Please design the plate from which a lift motor hangs. Its datum is the motor's shaft axis; y points to the middle of the column.

- Below: the motor, 1 kg, with a pilot 25.96 mm across and 2 mm high and four M4 threads, 8 mm deep, on 19 mm radius at 45°. Its peak torque is 0.72 N m.
- Also below: two 16 mm pillars at x ±38, with M6 threads.
- Above: a bearing bridge standing over the pillars, bolted through the plate into them. It must be located to the motor by two 4 mm dowels, at (-29, 11) and (29, -11). It passes up to 810 N, up or down, to the pillars.

Room: a moving carriage comes to y = 27.5. A round shell of 124.5 mm inner radius is centred at y = 97.5. We build 250 a year, for clean indoor air.

The 810 N goes from the bridge straight into the pillars, so the plate is squeezed there and hardly bent: 405 N on 167 mm² is 2.4 MPa. It only has to carry the motor and keep it in line with the bearings above. 8 mm of 6061-T6 is ample, milled from plate in two set-ups.

The outline is 100 × 38 mm. Square corners would lie 126.8 mm from the shell's centre and hit it; a 14 mm corner radius leaves about 2 mm.

The motor's pilot enters a 26 mm bore from below, with a lead-in. Four counterbores, 4.2 mm deep, sink the M4 heads and leave 3.8 mm under them, so a 10 mm screw gets 6.2 mm of thread in the motor. The dowel holes are reamed to 3.98 mm and keep the pins when the bridge is lifted off. The M6 holes are 6.6 mm, because the dowels do the locating.

The model, in build123d:

```python
"""Motor plate."""

import math
from dataclasses import dataclass
from build123d import *

PITCH = {1.6: 0.35, 2: 0.4, 3: 0.5, 4: 0.7, 5: 0.8, 6: 1}
TAP_DRILL = {1.6: 1.25, 2: 1.6, 3: 2.5, 4: 3.3, 5: 4.2, 6: 5}
CLEARANCE = {1.6: 1.8, 2: 2.4, 3: 3.4, 4: 4.5, 5: 5.5, 6: 6.6}
COUNTERBORE = {3: 6, 4: 8, 5: 9, 6: 11}
SUNK_HEAD = 2.24  # ISO 10642, in diameters
GRIP, LIGHT_GRIP = 0.02, 0.01  # of a pressed ring or dowel, and of a journal or a thin dowel
LEAD_IN = 0.5


def tight(d):
    """The reamer for the hole that keeps a dowel."""
    return round(d - (GRIP if d > 3 else LIGHT_GRIP), 2)


def polar(radius, angle):
    return (radius * math.cos(math.radians(angle)), radius * math.sin(math.radians(angle)))


def ring_of(radius, count, start=0):
    return [polar(radius, start + 360 * k / count) for k in range(count)]


def grid(xs, ys):
    return [(x, y) for x in xs for y in ys]


def both(value):
    return (-value, value)


def top(z):
    return Plane.XY.offset(z)


def under(z):
    return Plane((0, 0, z), x_dir=(1, 0, 0), z_dir=(0, 0, -1))


@dataclass(frozen=True)
class Holes:
    """A pattern of equal holes. kind: plain, reamed, seat (with a lead-in), tapped, counterbored or countersunk; d: the hole's or its screw's size."""

    kind: str
    d: float
    at: list
    face: Plane
    depth: float
    sink: float = 0
    blind: bool = False

    @property
    def drill(self):
        return {"tapped": TAP_DRILL, "counterbored": CLEARANCE, "countersunk": CLEARANCE}.get(self.kind, {}).get(self.d, self.d)

    @property
    def drill_depth(self):
        return self.depth + (2 * PITCH[self.d] if self.kind == "tapped" and self.blind else 0)

    @property
    def mouths(self):
        """On a face that looks down, the pattern is given as seen from above."""
        flip = -1 if self.face.z_dir.Z < -0.5 else 1
        return [self.face.location * Pos(x, flip * y) for x, y in self.at]

    def seats(self, place, lift=0):
        """Where the screws or pins of this pattern sit, once the piece stands at place."""
        return [place * mouth * Pos(0, 0, lift - self.sink) for mouth in self.mouths]


def drill(*patterns):
    """Cuts hole patterns into the part that is being built."""
    down = (Align.CENTER, Align.CENTER, Align.MAX)
    for holes in patterns:
        with Locations(*holes.mouths):
            Cylinder(holes.drill / 2, holes.drill_depth, align=down, mode=Mode.SUBTRACT)
            if holes.kind == "tapped":
                Cylinder(holes.d / 2, holes.depth, align=down, mode=Mode.SUBTRACT)
            if holes.kind == "counterbored":
                Cylinder(COUNTERBORE[holes.d] / 2, holes.sink, align=down, mode=Mode.SUBTRACT)
            if holes.kind in ("countersunk", "seat"):
                head = SUNK_HEAD * holes.d / 2 if holes.kind == "countersunk" else holes.d / 2 + LEAD_IN
                Cone(holes.drill / 2, head, head - holes.drill / 2, align=down, mode=Mode.SUBTRACT)


PILLAR_X = 38
LIFT_PILOT = 26
LIFT_BOLT_R = 19
MOUNT_L, MOUNT_W, MOUNT_CORNER, MOTOR_PLATE_T = 100, 38, 14, 8
PILLAR_AT, MOUNT_DOWEL_AT = grid(both(PILLAR_X), (0,)), [(-29, 11), (29, -11)]
MOTOR_PLATE_SCREWS = Holes("counterbored", 4, ring_of(LIFT_BOLT_R, 4, 45), top(MOTOR_PLATE_T), MOTOR_PLATE_T, sink=4.2)
MOTOR_PLATE_SEAT = Holes("seat", LIFT_PILOT, [(0, 0)], under(0), MOTOR_PLATE_T)
MOTOR_PLATE_BOLTS = Holes("plain", CLEARANCE[6], PILLAR_AT, top(MOTOR_PLATE_T), MOTOR_PLATE_T)
MOTOR_PLATE_DOWELS = Holes("reamed", tight(4), MOUNT_DOWEL_AT, top(MOTOR_PLATE_T), MOTOR_PLATE_T)


def mount_outline():
    with BuildSketch() as outline:
        RectangleRounded(MOUNT_L, MOUNT_W, MOUNT_CORNER)
    return outline.sketch


with BuildPart() as part:
    extrude(mount_outline(), MOTOR_PLATE_T)
    drill(MOTOR_PLATE_SEAT, MOTOR_PLATE_SCREWS, MOTOR_PLATE_BOLTS, MOTOR_PLATE_DOWELS)

result = part.part
```
